A train of three gears runs in oil inside one cheek of a robot's wrist. The open side of that room needs a cover that fitters can take off. Positions are from the first shaft, with x toward the last one.
- The cheek's flat rim is outlined by arcs of 89 mm radius about x = 0 and 54 mm about x = 103, joined by tangents. The opening has radii of 72 mm about x = 0 and 38 mm about x = 110.
- M6 threads, 16 deep: five at 80 mm radius, at 100, 140, 180, 220 and 260°; four at (68, ±62) and (127, ±42).
- Shaft ends turn 2.5 mm below the rim.
- Oil is filled and checked here through an M18 × 1.5 plug with a 23 mm collar. The plug reaches 12 mm in, and there is room for it at x = 45.
- The cover sweeps close past workpieces, so no sharp edges. Wash water splashes it.
- 300 a year.

The shafts end just under the rim, so the cover must be flat inside, and all its thickness goes outward. It is laser-cut from 9.53 mm plate of 6061-T6 to the rim's own outline, so that it ends flush with the cheek. At the narrow end it still has about 9 mm of land for liquid gasket.

Nine 6.6 mm holes match the threads. Round each a seat of 21 mm is milled 4 mm deep. That sinks most of the screw's head and leaves 5.5 mm under it, and an M6 × 20 then grips 14.5 mm of the 16 mm thread. A 2.5 mm chamfer takes the sharp edge off the outline. But the seats reach 1.5 to 4.9 mm past that outline, and where they cut through it they leave sharp corners, some of only about 30°. So all edges that the milling leaves on the outside are rounded by 0.5 mm, with a file and abrasive cloth, before the cover is painted. The program notes this handwork but doesn't draw it. At the two screws nearest the outline, 5.1 mm of flat then remains from the screw's centre outward, and the head needs 5.

The plug sits at x = 45 on a milled seat, 32 mm across and 1.5 deep, which gives its seal a flat face. About 8 mm of plate remains for the M18 thread. The plug reaches 4 mm into the room.

Paint covers the outside.

The part in FreeCAD (millimetres):

```python
"""Gear cover."""

import math
import FreeCAD as App
import Part
from FreeCAD import Vector

CLEARANCE = {3: 3.4, 4: 4.5, 5: 5.5, 6: 6.6, 8: 9, 10: 11, 12: 13.5, 16: 17.5}
DRAFT = 2
CHEEK_IN = 58
CHEEK_OUT = 118
COVER = 9.53
PEAR = (91, 56, 103)
PEAR_SCREWS = (80, [(68, 62), (127, 42)])
PEAR_PLUG = 45


def polar(r, angle):
    return r * math.cos(math.radians(angle)), r * math.sin(math.radians(angle))


def slope(height):
    return abs(height) * math.tan(math.radians(DRAFT))


def pear(large, small, distance):
    """Two circles and their tangents."""
    angle = math.degrees(math.acos((large - small) / distance))
    (a, b), (c, d) = polar(large, angle), polar(small, angle)
    c += distance
    return Part.Face(Part.Wire([
        Part.Arc(Vector(a, b, 0), Vector(-large, 0, 0), Vector(a, -b, 0)).toShape(),
        Part.LineSegment(Vector(a, -b, 0), Vector(c, -d, 0)).toShape(),
        Part.Arc(Vector(c, -d, 0), Vector(distance + small, 0, 0), Vector(c, d, 0)).toShape(),
        Part.LineSegment(Vector(c, d, 0), Vector(a, b, 0)).toShape(),
    ]))


def bored(points, d, depth):
    """Cylinders that cut holes from the top of the cover down to depth."""
    return [Part.makeCylinder(d / 2, depth + 0.5, Vector(x, y, COVER - depth)) for x, y in points]


def rim_screws(pattern, angles):
    radius, sides = pattern
    return [polar(radius, a) for a in angles] + [(x, z * way) for x, z in sides for way in (1, -1)]


PEAR_HOLES = rim_screws(PEAR_SCREWS, (100, 140, 180, 220, 260))
COVER_EDGE, COVER_SEAT = 2.5, COVER - 4


def cover_outline(shape):
    less = round(slope(CHEEK_OUT - CHEEK_IN))
    return shape[0] - less, shape[1] - less, shape[2]


def cover_cuts(holes, plug):
    return [
        *bored(holes, 21, COVER - COVER_SEAT),  # screw seats
        *bored([(plug, 0)], 32, 1.5),  # plug seat
        *bored([(plug, 0)], 18, COVER + 1),  # plug, M18 x 1.5
        *bored(holes, CLEARANCE[6], COVER + 1),  # screws
    ]


shape = PEAR
holes = PEAR_HOLES
plug = PEAR_PLUG

plate = pear(*cover_outline(shape)).extrude(Vector(0, 0, COVER))
plate = plate.makeChamfer(COVER_EDGE, [e for e in plate.Edges if e.CenterOfMass.z > COVER - 0.01])
for tool in cover_cuts(holes, plug):  # the outside edges that this leaves are rounded by 0.5 by hand before painting, which is not drawn
    plate = plate.cut(tool)

result = plate.removeSplitter()
Part.show(result)
```
